- Moving jaw and measuring screw of a 0–25 mm micrometer, in one piece.
- Datum: nose end, z = 0, positions given with the jaws closed. Everything fixed lies up to 25 mm nearer the nose when open.
- Carbide tip: Ø2.5 rod, 5 mm held in the nose.
- Guide: bore Ø6.50, z = 37.7 to 51.7; play 0.01.
- Bronze nut: M8 × 0.5 thread, z = 86.7 to 98.2. The spindle is fitted through it, nose first, from the rear.
- Thimble: 1:10 tapered bore, Ø7.0 at z = 99.5, ending at z = 108. It is drawn on by an M4 stud that enters the spindle's end by 6 mm.
- Lock: a screw point at 30 HRC presses radially at z = 46.8 with about 1,000 N when forced.
- Forced load: 0.7 N m, giving 940 N thrust.
- Light oil, some dirt; 5,000 a year.

Three diameters follow from fitting it through the nut. The shank is 6.49 mm, which gives the 0.01 play in the guide and clears the 7.46 mm core of an M8 × 0.5 nut. It runs to z = 53, so the thread stays 1.3 mm clear of the guide when closed. The thread then runs to z = 98, filling the nut to within a third of a turn at both ends of travel.

Behind it the 1:10 taper falls from 7.1 to 6.25 mm at z = 107. That is 1 mm short of the thimble's end, so the stud can always draw the thimble tight. The M4 hole is tapped 7.2 mm deep.

The material is O1 tool steel. Shank and thread are induction-hardened to 60 HRC, so the softer lock point does not mark the shank, then ground; the thread is lapped to its nut. The tip's socket is 2.55 mm across, with room for braze.

The model, in CadQuery:

```python
"""Spindle."""

from math import radians, tan
import cadquery as cq

ROD_D = 2.5
TIP_IN = 5
BRAZE_GAP = 0.05
SHANK_D = 6.49
NOSE_CHAMFER = 0.6
SCREW_D = 8  # M8 x 0.5 measuring thread
SHANK_L, SCREW_END, SPINDLE_L = 53, 98.5, 107
TAPER_D, TAPER = 7.1, 0.1  # 1:10 seat of the thimble; both cones are ground to one gauge
STUD_D = 4
STUD_PITCH = 0.7
STUD_TAPPED = 7.2


def turned(*points):
    """A solid revolved about Z, from (diameter, z) corners."""
    return (
        cq.Workplane("XZ")
        .polyline([(d / 2, z) for d, z in points])
        .close()
        .revolve(360, (0, 0, 0), (0, 1, 0))
    )


def point_length(d):
    return d / 2 / tan(radians(59))


def tap_drill(d, pitch, tapped):
    """Diameter and full depth of the hole under a blind thread."""
    return round(d - pitch, 2), tapped + 1.6 * pitch


def blind_hole(face, way, d, depth, drill_d, drill_depth):
    """A tapped or reamed hole that goes from z = face along way, with its drill's point."""
    points = [(0, 0), (d, 0), (d, depth), (drill_d, depth), (drill_d, drill_depth), (0, drill_depth + point_length(drill_d))]
    return turned(*[(dia, face + way * z) for dia, z in points])


def taper_d(z):
    return TAPER_D - TAPER * (z - SCREW_END)


# Shank and thread are hardened and ground; the thread is then lapped to its nut.
spindle = (
    turned((0, 0), (SHANK_D - 2 * NOSE_CHAMFER, 0), (SHANK_D, NOSE_CHAMFER), (SHANK_D, SHANK_L),
           (SCREW_D, SHANK_L + (SCREW_D - SHANK_D) / 2), (SCREW_D, SCREW_END - (SCREW_D - TAPER_D) / 2),
           (TAPER_D, SCREW_END), (taper_d(SPINDLE_L), SPINDLE_L), (0, SPINDLE_L))
    .faces("<Z").workplane(origin=(0, 0, 0)).hole(ROD_D + BRAZE_GAP, TIP_IN)
    .cut(blind_hole(SPINDLE_L, -1, STUD_D, STUD_TAPPED, *tap_drill(STUD_D, STUD_PITCH, STUD_TAPPED)))
)

result = spindle
```
